A balance's pan post must give way before the cell under it is hurt. The stem is the lower half of that post. Heights are from the cell's underside.

The cell has a 9 mm bore up to 14, then a 13 mm bore up to its top at 44. A spring, 11 mm outside and 9 mm inside, sits at 14 and pushes the post up with 15 N, so the stem is held against the cell's underside. That face is flat from 11 mm in front of the axis to 11.5 mm behind it, where a hinge begins. The post joins at 44 with an M4 thread that reaches 8 mm down.

With 220 g on the pan's rim, 45.5 mm off axis, the stem must stay seated. Under a 50 N push it must sink 1 mm and stand on the base, whose floor is at -4 and has a 10 mm opening. A side blow may tilt it by 1.5 mm at height 64. Users hang samples from an M4 hook through the opening. Tightening must not twist the cell. Non-magnetic; 3,000 a year.

What keeps the post upright is a flange pressed against the cell by the spring. With 220 g on the pan's rim the tilting moment about the flange's far edge is 2.16 x (45.5 + 11) = 122 N mm. A flange 22 mm across holds 15 x 11 = 165 N mm. One of 14 mm would hold 105 against 113, and the post would tip. At 22 mm the flange also ends 0.5 mm short of the hinge.

It is 3 mm thick, so it has 1 mm to sink before it stands on the base, and it bridges the 10 mm opening.

A land only 2 mm long, 8.9 mm across, centres the stem in the 9 mm bore. Above it the stem tapers to 7 mm, which leaves 1 mm all round for tilting.

Both ends are tapped M4, for post and hook. Two 2 mm holes in the flange take a pin spanner while the post is screwed tight, so the cell feels no torque. They lie 14 mm apart, out of reach through the 10 mm opening, so tightening the hook does twist the cell, and there the part as drawn misses the need. The twist ends where flange and spring slip, at about 15 x 0.2 x (8 + 5) = 39 N mm (friction 0.2, mean radii 8 and 5 mm), 40% of the 2.16 x 45.5 = 98 N mm that 220 g on the pan's rim puts on the cell. The holes must become 1.5 mm wide and 7 mm apart, which leaves 0.75 mm to the M4 thread and to the opening's edge; a spanner slotted to pass the hook's shank then holds the stem from below. Until then the hook goes in finger-tight. The stem is turned from brass, which is not magnetic, with land and flange seat cut in one chucking.

CAD program (FreeCAD, mm):

```python
"""Post stem. The post screws in above; the thread below takes the accessory hook for weighing under the bench."""

from math import radians, tan
import FreeCAD as App
import Part
from FreeCAD import Vector

SIDES = (-1, 1)
UP = Vector(0, 0, 1)
DOWN = Vector(0, 0, -1)
CELL_H = 44
HANGER = 11
STEM_D = 7
STEM_BORE = 9
STEM_FLANGE = 2 * HANGER
STEM_FLANGE_T = 3
TOMMY_D = 2
SPANNER_HOLES = [(Vector(s * 7, 0, 0), UP) for s in SIDES]


def holes(places, d, depth):
    """Holes that enter at each place, against its z."""
    return [Part.makeCylinder(d / 2, depth, point, z * -1) for point, z in places]


def tapped(places, d, core, thread, drilled):
    """Blind tapped holes, with the drill's point."""
    tips = [
        Part.makeCone(core / 2, 0, core / 2 / tan(radians(59)), point - z * drilled, z * -1)
        for point, z in places
    ]
    return holes(places, d, thread) + holes(places, core, drilled) + tips


def turned(outline):
    points = [Vector(x, 0, z) for x, z in outline]
    face = Part.Face(Part.makePolygon(points + points[:1]))
    return face.revolve(Vector(0, 0, 0), UP, 360)


STEM_OUTSIDE = [(STEM_D / 2, CELL_H), (STEM_D / 2, 4), (STEM_BORE / 2 - 0.05, 2), (STEM_BORE / 2 - 0.05, 0), (STEM_FLANGE / 2, 0), (STEM_FLANGE / 2, -STEM_FLANGE_T)]

part = turned([(0, CELL_H), *STEM_OUTSIDE, (0, -STEM_FLANGE_T)])
cutters = tapped([(Vector(0, 0, CELL_H), UP), (Vector(0, 0, -STEM_FLANGE_T), DOWN)], 4, 3.3, 9.5, 12.5)
cutters += holes(SPANNER_HOLES, TOMMY_D, STEM_FLANGE_T)
for cutter in cutters:
    part = part.cut(cutter)

result = part.removeSplitter()
Part.show(result)
```
